- Tread of a small robot's drive wheel, on hard floors and wet yards. It may never go flat, and users change it themselves.
- Axle height: 50 mm ± 2.
- Positions run from the tread's middle, outboard positive.
- Hub: 64.7 mm seat from -11.2 to 15.2, then tapering. Inboard a 66.4 mm flange from -21.5 to -11.2, with 30 scallops of 4 mm radius, 0.75 deep, from -19.2 to -11.2.
- Retaining cap: 66.4 mm across, underside at 18.8, rim up to 21.
- Slides on from outboard.
- Loads: 120 N radial, 60 N sideways, 2 N m; up to 200 rpm.
- 30,000 a year.

No air and no glue: that leaves a solid tyre which grips by stretch and shape. I press it in natural rubber of 65 Shore A, 100.7 mm across and 43 mm wide.

The bore is 63.4 mm, so it stretches 2% on the seat. Stretch alone can relax, so 30 lobes in the bore fill the hub's scallops. At 2 N m they carry 61 N over 180 mm², or 0.34 MPa. The bore's outboard edge stands at 19.2 mm, and the cap squeezes it by 0.4.

Thirty through-holes of 4 mm on a 78 mm circle take out half the rubber there, which softens the ride.

A continuous band 5.2 mm wide keeps contact steady on hard floors. On each side 30 swept lugs, 2 mm high, bite on wet ground. Their flanks lean 19°, which helps the mould's tread ring to open in only four segments. At a segment's ends the pull is 45° off the radius, so the lugs there still hook by about 2 × (tan 45° - tan 19°) = 1.3 mm, and the warm rubber has to bend past.

CAD program (FreeCAD, mm):

```python
"""Tyre."""

import FreeCAD as App
import Part
from FreeCAD import Vector
from math import cos, radians, tan

MOTOR_D = 64.7
TYRE_D, TYRE_W = 100.7, 43
TYRE_STRETCH = 0.65  # a side: 2% over the rotor
TYRE_BORE = MOTOR_D - 2 * TYRE_STRETCH
BEAD_D, BEAD_Z = 68.4, 19.2
SHOULDER_R, SHOULDER_Z = 44.1, 20.7
LUG_R, LUG_Z, LUG_H = 46.6, 20.2, 2
BAND_W, BAND_STEP, BAND_FOOT_W = 5.2, 0.6, 8
LUGS = 30
FIRST_LUG = 90
TYRE_HOLE_D, TYRE_HOLE_CIRCLE = 4, 78
LUG_FRONT = [(3.1, 21.5), (4.5, 16.2), (7.5, 12.5), (11, 9.6), (16.4, 6.2)]  # degrees clockwise from its hole, z
LUG_BACK = [(16.1, 4.3), (10, 6.5), (4, 9.5), (0, 12.8), (-2.4, 16.2), (-3.5, 21.5)]
LUG_DRAFT, LUG_END_DRAFT = 19, 4  # on the flanks, and where they reach the sidewall; eases the release of four tread segments
FLANGE_D = 66.4
SPLINE_Z, SCALLOP_D, SCALLOP_DEPTH = -11.2, 8, 0.75  # a scallop under each lug drives a lobe in the tyre's bore
SCALLOP_R = FLANGE_D / 2 - SCALLOP_DEPTH + SCALLOP_D / 2

O, Z = Vector(0, 0, 0), Vector(0, 0, 1)


def crown_r(z):
    """Radius of the tread's crown at z."""
    drop = TYRE_D / 2 - LUG_R
    arc = (LUG_Z**2 + drop**2) / (2 * drop)
    return TYRE_D / 2 - arc + (arc**2 - z**2) ** 0.5


def lug_flank(edge, x):
    """Where the drafted flank under one edge of a lug crosses the plane at x."""
    flat = [Vector(radians(a) * LUG_R, z, 0) for a, z in edge]
    points = []
    for k, (a, z) in enumerate(edge):
        along = flat[min(k + 1, len(edge) - 1)] - flat[max(k - 1, 0)]
        outward = Vector(-along.y, along.x, 0).normalize()
        depth = crown_r(z) - LUG_H / 4 - x / cos(radians(a))
        p = flat[k] + outward * (depth * tan(radians(LUG_DRAFT if z < LUG_Z else LUG_END_DRAFT)))
        points.append(Vector(x, -x * tan(p.x / LUG_R), p.y))
    return points


def rounding(centre, r, start, end):
    """Three points of the arc between two outward normals."""
    return [centre + n * r for n in (start, (start + end).normalize(), end)]


def around(shape):
    """Copies of a shape, one for each lug."""
    return [shape.rotated(O, Z, FIRST_LUG + k * 360 / LUGS) for k in range(LUGS)]


def tread_lug():
    """One swept lug on the +x side."""
    root = SHOULDER_R - 1
    sections = []
    for x in (root + 0.3, TYRE_D / 2 - 0.3):
        front, back = lug_flank(LUG_FRONT, x), lug_flank(LUG_BACK, x)
        front_curve, back_curve = Part.BSplineCurve(), Part.BSplineCurve()
        front_curve.interpolate(front)
        back_curve.interpolate(back)
        sections.append(Part.Wire([
            front_curve.toShape(),
            Part.makeLine(front[-1], back[0]),
            back_curve.toShape(),
            Part.makeLine(back[-1], front[0]),
        ]))
    lug = Part.makeLoft(sections, True, True)

    top = Vector(TYRE_D / 2, 0, 0)
    middle = Vector(crown_r(LUG_Z / 2), 0, LUG_Z / 2)
    corner = Vector(LUG_R, 0, LUG_Z)
    shoulder = Vector(root, 0, SHOULDER_Z)
    circle = Part.Circle(corner, middle, top)
    # round the corner between the sidewall and the crown
    r = 0.5
    along = (corner - shoulder).normalize()
    up = Vector(-along.z, 0, along.x)
    height = up.dot(corner - circle.Center) - r
    centre = circle.Center + up * height + along * ((circle.Radius - r) ** 2 - height**2) ** 0.5
    bend = rounding(centre, r, up, (centre - circle.Center).normalize())
    crown = Part.Face(Part.Wire(
        Part.makePolygon([top, Vector(root, 0, 0), shoulder, bend[0]]).Edges
        + [Part.Arc(*bend).toShape(), Part.Arc(bend[-1], middle, top).toShape()]
    ))
    # a quarter turn, centred on the lug
    return lug.common(crown.rotated(O, Z, -45).revolve(O, Z, 90))


floor = [Vector(crown_r(z) - LUG_H, 0, z) for z in (LUG_Z, LUG_Z / 2, BAND_FOOT_W / 2)]
lug = tread_lug()

# carcass, with the bead's top corner rounded
bead_r = 0.6
corner = Vector(BEAD_D / 2, 0, TYRE_W / 2)
shoulder = Vector(SHOULDER_R, 0, SHOULDER_Z)
along = (shoulder - corner).normalize()
up = Vector(-along.z, 0, along.x)
centre = corner - up * bead_r + along * (bead_r * (1 + up.x) / along.x)
bead = rounding(centre, bead_r, Vector(-1, 0, 0), up)

bore_end = Vector(TYRE_BORE / 2, 0, BEAD_Z)
band_end = Vector(TYRE_D / 2, 0, BAND_W / 2)
upper = (
    Part.makePolygon([bore_end, Vector(BEAD_D / 2, 0, BEAD_Z), bead[0]]).Edges
    + [Part.Arc(*bead).toShape()]
    + Part.makePolygon([bead[-1], shoulder, floor[0]]).Edges
    + [Part.Arc(*floor).toShape()]
    + Part.makePolygon([floor[-1], Vector(TYRE_D / 2 - BAND_STEP, 0, BAND_W / 2), band_end]).Edges
)
lower = [e.mirror(O, Z) for e in reversed(upper)]
band = Part.makeLine(band_end, Vector(TYRE_D / 2, 0, -BAND_W / 2))
bore = Part.makeLine(Vector(TYRE_BORE / 2, 0, -BEAD_Z), bore_end)
carcass = Part.Face(Part.Wire(upper + [band] + lower + [bore]))
tyre = carcass.revolve(O, Z, 360)

other_side = lug.mirror(O, Z)
tyre = tyre.multiFuse(around(lug) + around(other_side))

hole = Part.makeCylinder(TYRE_HOLE_D / 2, TYRE_W, Vector(TYRE_HOLE_CIRCLE / 2, 0, -TYRE_W / 2))
tyre = tyre.cut(around(hole))

# lobes for the rotor's scallops
flange = Part.makeCylinder(FLANGE_D / 2 - TYRE_STRETCH, BEAD_Z + SPLINE_Z, Vector(0, 0, -BEAD_Z))
scallop = Part.makeCylinder(SCALLOP_D / 2, BEAD_Z + SPLINE_Z, Vector(SCALLOP_R - TYRE_STRETCH, 0, -BEAD_Z))
tyre = tyre.cut(flange.rotated(O, Z, FIRST_LUG).cut(around(scallop)))

result = tyre
Part.show(result)
```
